The palm of a table-top robotic hand needs something to stand on: the front half of its forearm. Five a year, indoors.

Measured from the stand's centreline at the forearm's foot, x forward, the skin runs from 73 wide, front at x = 29, to 54 wide, front at x = -9, at z = 91.5. The rear half begins at x = -14; its wall is 2.5 mm and it is fitted later, from behind.

The base, a collar, has an ear inside each flank, its face 5.1 mm inside the skin, with an M3 thread at x = -2.5, z = 7. A 2 mm fork of the rear half, 2.4 mm thick round the screw, slides in between the ear and this part. The palm has a tongue that hangs inside the wrist, with its flanks 5.1 mm inside the skin. Each flank has a level groove at z = 71.5, 4 mm wide at the mouth and 1.2 mm deep with 45° sides, and M3 threads at x = -22, z = 77.5 and 86.5. Screws there must clamp the rear half, this part and the tongue together at 200 N each.

Palm and digits weigh about 220 g. A fingertip push adds 0.26 N·m at the wrist. The palm must stay put before any wrist screw is in.

Holding the palm without screws calls for a ledge that it can slide onto. Each flank grows a 2 mm tab that reaches back to x = -27.5, under the rear half. On its inside is a 16 mm long rail, 3.6 mm wide and 1.2 mm high, with 45° sides. The rail is narrower than the groove, so the palm slides on freely and can settle on the shell's top edge.

Round each wrist screw a 7 mm boss fills the play on both faces of the tab to within 0.05 mm, so 200 N clamps a solid stack instead of bending the tab. The screw holes are 3.4 mm wide and 0.8 mm longer upright, which lets the palm find its own height. The foot holes are 3.6 mm. Their screws stay loose until the rear half's forks are in the 2.6 mm gap at the ears; tightened sooner, they would bend the flanks.

It is a PLA print with a 2.5 mm wall (2.3 mm at the front, which its slope thins), made lying on its sloping front. The layers then run along the forearm, and the push does not pull them apart.

CAD program (CadQuery, mm):

```python
"""Front shell. Stands on the collar by the two foot screws, and carries the palm on its rails. Its sloping front lies on z = 0."""

import math
import cadquery as cq

COLLAR_BACK, COLLAR_FRONT = -34.5, 29
COLLAR_W = 73
COLLAR_R = 21
FOREARM_H = 91.5
WRIST_BACK, WRIST_FRONT = COLLAR_BACK, -9
WRIST_W = 54
WRIST_R = 1.5
SEAM = -14
SEAM_GAP = 0.3
SHELL_WALL = 2.5
TAB_T = 2  # each shell reaches under the other with two tabs
TAB_ROOT, TAB_RAMP = 6, 3
TAB_NOSE = 3  # length of the lead-ins on the tabs' ends and inside the rear shell's flanks
WRIST_TAB_END, WRIST_TAB_H = -27.5, 23
RAIL_Z, RAIL_L, RAIL_W, RAIL_H = FOREARM_H - 20, 16, 3.6, 1.2  # on each wrist tab; the palm's tongue slides onto it
PLAY = 0.3  # at each face of printed pieces that slide together
TAB_BOSS, TAB_BOSS_RAMP = 7, 1.5  # round each screw; it fills the play on both faces of the tab, so that the screw clamps a solid stack
WRIST_PLAY = 0.05
FOOT_HOLE = 3.6
TAB_SLOT = 0.8  # the wrist tabs' holes are this much longer upright, and bear on the inserts at their sides
CORE_INSET = SHELL_WALL + TAB_T + 2 * PLAY  # flanks of the collar's ears and the palm's tongue
FOOT_SCREW = (-2.5, 7)  # x, z
WRIST_SCREW_X = -22
WRIST_SCREW_Z = (FOREARM_H - 5, FOREARM_H - 14)
SIDE_LEAN = math.atan((COLLAR_W - WRIST_W) / 2 / FOREARM_H)
FRONT_LEAN = math.atan((COLLAR_FRONT - WRIST_FRONT) / FOREARM_H)
CLEAR = {2: 2.4, 3: 3.4}
LEAD_IN = 0.3


def side_screw(x, z, side, depth=0.0):
    """A screw's seat on the forearm's leaning flank, or that far under it."""
    normal = cq.Vector(0, side * math.cos(SIDE_LEAN), math.sin(SIDE_LEAN))
    seat = cq.Vector(x, side * (COLLAR_W / 2 - z * math.tan(SIDE_LEAN)), z)
    return cq.Plane(seat - normal * depth, (1, 0, 0), normal)


def foot_screws():
    return [side_screw(*FOOT_SCREW, side) for side in (-1, 1)]


def wrist_screws(depth=0.0):
    return [side_screw(WRIST_SCREW_X, z, side, depth) for side in (-1, 1) for z in WRIST_SCREW_Z]


def forearm_section(z, inset):
    """The forearm's outline at height z, that far inside its skin."""
    share = z / FOREARM_H
    foot, wrist = (COLLAR_BACK, COLLAR_FRONT, COLLAR_W, COLLAR_R), (WRIST_BACK, WRIST_FRONT, WRIST_W, WRIST_R)
    back, front, width, radius = (a + (b - a) * share for a, b in zip(foot, wrist))
    outline = (
        cq.Sketch()
        .rect(front - back - 2 * inset, width - 2 * inset)
        .vertices()
        .fillet(max(radius - inset, PLAY))
    )
    return outline.moved(cq.Location(cq.Vector((back + front) / 2, 0, z)))


def forearm_loft(inset=0.0):
    return (
        cq.Workplane("XY")
        .placeSketch(forearm_section(0, inset), forearm_section(FOREARM_H, inset))
        .loft(ruled=True)
    )


def flank_section(x, inset):
    """The forearm's two flat flanks seen from the front, that far inside them."""
    foot, wrist = (w / 2 - inset / math.cos(SIDE_LEAN) for w in (COLLAR_W, WRIST_W))
    return (
        cq.Workplane("YZ", origin=(x, 0, 0))
        .polyline([(-foot, 0), (foot, 0), (wrist, FOREARM_H), (-wrist, FOREARM_H)])
        .close()
    )


def between_flanks(inset):
    return flank_section(0, inset).extrude(COLLAR_W, both=True)


def beyond_seam(side):
    """The room on the other shell's side of the seam, seen from the front (1) or rear (-1) shell."""
    return cq.Workplane("XY", origin=(SEAM + side * (SEAM_GAP - COLLAR_W) / 2, 0, 0)).box(
        COLLAR_W, 2 * COLLAR_W, FOREARM_H, centered=(True, True, False)
    )


def tabs(side, end, edge, height):
    """A pair of tabs that grow out of the front (1) or rear (-1) shell's flanks, along its upper or lower edge, and reach under the other shell."""
    start, inside = SEAM + side * TAB_ROOT, SHELL_WALL + PLAY + TAB_T
    ramp = cq.Solid.makeLoft([
        flank_section(start, SHELL_WALL - PLAY).val(),
        flank_section(start - side * TAB_RAMP, inside + PLAY).val(),
    ])
    return (
        cq.Workplane("XZ")
        .polyline([
            (start, edge),
            (end + side * TAB_NOSE, edge),
            (end, edge - side * 2 * LEAD_IN),
            (end, edge - side * height),
            (start, edge - side * height + end - start),
        ])
        .close()
        .extrude(COLLAR_W, both=True)
        .intersect(forearm_loft(SHELL_WALL / 2))
        .cut(between_flanks(inside))
        .cut(ramp)  # ramp at the root
        .cut(beyond_seam(side).cut(between_flanks(SHELL_WALL + PLAY)))  # room for the other shell's wall
    )


def tab_bosses(places, play):
    """A boss through the tab at each of these places, with a shallow lead-in on both faces."""
    crest, foot, length = TAB_BOSS / 2, TAB_BOSS / 2 + TAB_BOSS_RAMP, CORE_INSET - SHELL_WALL - play
    boss = (
        cq.Workplane("XZ")
        .polyline([(0, 0), (crest, 0), (foot, -PLAY), (foot, PLAY - length), (crest, -length), (0, -length)])
        .close()
        .revolve(360, (0, 0, 0), (0, 1, 0))
    )
    return [boss.val().moved(cq.Location(place)) for place in places]


def rails(inset, length):
    """A rail along the inside of each flank at the wrist, standing that far under the skin, with a lead-in at its rear end."""
    foot, crest = RAIL_W / 2 + PLAY, RAIL_W / 2 - RAIL_H
    rail = (
        cq.Workplane("YZ")
        .polyline([(-foot, PLAY), (-crest, -RAIL_H), (crest, -RAIL_H), (foot, PLAY)])
        .close()
        .extrude(length)
        .faces("<X")
        .edges("not >Z")
        .chamfer(LEAD_IN)
    )
    return [rail.val().moved(cq.Location(side_screw(WRIST_TAB_END, RAIL_Z, side, inset))) for side in (-1, 1)]


def half_shell(side):
    return forearm_loft().cut(forearm_loft(SHELL_WALL)).cut(beyond_seam(side))


FRONT_FACE = cq.Plane((COLLAR_FRONT, 0, 0), (0, 1, 0), (-math.cos(FRONT_LEAN), 0, -math.sin(FRONT_LEAN)))

shell = half_shell(1).union(tabs(1, WRIST_TAB_END, FOREARM_H, WRIST_TAB_H))
for boss in tab_bosses(wrist_screws(SHELL_WALL), WRIST_PLAY):
    shell = shell.union(boss)
for rail in rails(CORE_INSET - PLAY, RAIL_L):
    shell = shell.union(rail)
for place in foot_screws():
    shell = shell.cut(cq.Workplane(place).circle(FOOT_HOLE / 2).extrude(CORE_INSET + 0.5, both=True))
for place in wrist_screws():
    shell = shell.cut(cq.Workplane(place).slot2D(TAB_SLOT + CLEAR[3], CLEAR[3], 90).extrude(-CORE_INSET - 1))

flat = cq.Location(FRONT_FACE).inverse
result = cq.Workplane(obj=shell.val().moved(flat))
```
